This lever reaches from a screw under a cabinet's door to the box's side flange and pulls the cover to the wall. Measure outward from the centreline and back from the cover's rear face. The flange spans 235 to 254 mm, with the box wall's inner face at 252.5 mm, and the flange's rear face may lie anywhere from 1.5 to 7.5 mm back. An M6 screw at 162 mm pulls forward with 1670 N; it slides 18 mm inboard to free the cover. The lever rocks on a seat whose flanges lie 3.7 mm back, on both sides of a crown 23 mm wide that rises to 13.7 mm. A rail wall limits it inboard at 116 mm. Four per cover, 80,000 a year, dry indoor air.

With its heel 20 mm from the screw and its nose 103 mm from the heel, the lever presses with 1670 x 20 / 103 = 324 N. That bends it with 27 N m at the screw. A flat 35 x 3 mm bar with its screw hole would see over 600 MPa, so I fold a channel from 3 mm S235, 35 mm wide and 112 mm long. Its sides are deepest at the heel, 21 mm, and taper towards the nose with the moment; the bending stress stays near 55 MPa, with higher peaks at the notches.

The nose waits 9.1 mm back, so it passes behind the deepest flange with 1.6 mm to spare, and a bevelled tip leads it in. Slid out, the tip is at 250 mm, short of the box wall; slid in, at 232 mm, clear of the flange. A 2 mm collar drawn round the hole gives the M6 thread 5 mm of length. Progressive die, then zinc plating.

CAD program (FreeCAD, mm):

```python
"""Clamp bar. A channel astride the seat: its heel rocks on the seat's flanges, its nose bears behind the box's flange.

Z points outward and Y back. The origin is at mid-length on the web's front face: with the bar slid out, 194 mm from
the centreline and 22.1 mm behind the cover's rear face. RAIL_Y, HEEL_Y, BAR_Y and NOSE_Y count from the cover's
front face, 1.9 mm ahead of its rear face.
"""

import FreeCAD as App
import Part
from FreeCAD import Vector

SHEET = 1.9
RAIL_T = 1.2
RAIL_Y = SHEET + RAIL_T
SCREW_D = 6
SEAT_T = 2.5
BAR_L, BAR_W, BAR_T, BAR_Y, BAR_TAIL, BAR_NECK, COLLAR_H = 112, 35, 3, 24, 24, 10, 2
HEEL_L, NOSE_L, NOSE_Y, LEAD_L, LEAD_H = 4, 15, 11, 5, 2.5
COLLAR_AT = BAR_TAIL - BAR_L / 2
HEEL_Y = RAIL_Y + SEAT_T
EDGE_Y = HEEL_Y - BAR_Y

NOSE_CUT, NECK_CUT = NOSE_Y - HEEL_Y, BAR_Y + BAR_T - BAR_NECK - HEEL_Y
BAR_CUT = [(BAR_L - HEEL_L, -1), (BAR_L - HEEL_L, 0), (NOSE_L + NECK_CUT - NOSE_CUT, NECK_CUT), (NOSE_L, NOSE_CUT),
           (LEAD_L, NOSE_CUT), (0, NOSE_CUT + LEAD_H), (-BAR_T, NOSE_CUT + LEAD_H), (-BAR_T, -1)]


def rounded_block(width, back, radius):
    """Block from the flanges' edge to back, with its two long back edges rounded."""
    block = Part.makeBox(width, back - EDGE_Y, BAR_L, Vector(-width / 2, EDGE_Y, -BAR_L / 2))
    edges = [e for e in block.Edges
             if abs(e.CenterOfMass.y - back) < 1e-6 and abs(e.CenterOfMass.z) < 1e-6]
    return block.makeFillet(radius, edges)


# Channel, bent with an inside radius of one thickness
inside = rounded_block(BAR_W - 2 * BAR_T, 0, BAR_T)
bar = rounded_block(BAR_W, BAR_T, 2 * BAR_T).cut(inside)

# Side profile of the flanges: heel, neck, nose and lead-in
points = [Vector(-BAR_W, EDGE_Y + up, BAR_L / 2 - along) for along, up in BAR_CUT]
flange_cut = Part.Face(Part.makePolygon(points + points[:1])).extrude(Vector(2 * BAR_W, 0, 0))
bar = bar.cut(flange_cut)

# Screw collar
collar = Part.makeCylinder((SCREW_D + BAR_T) / 2, COLLAR_H, Vector(0, BAR_T, COLLAR_AT), Vector(0, 1, 0))
screw_hole = Part.makeCylinder(
    SCREW_D / 2,  # tapped M6
    BAR_T + COLLAR_H,
    Vector(0, 0, COLLAR_AT),
    Vector(0, 1, 0),
)

result = bar.fuse(collar).cut(screw_hole).removeSplitter()
Part.show(result)
```
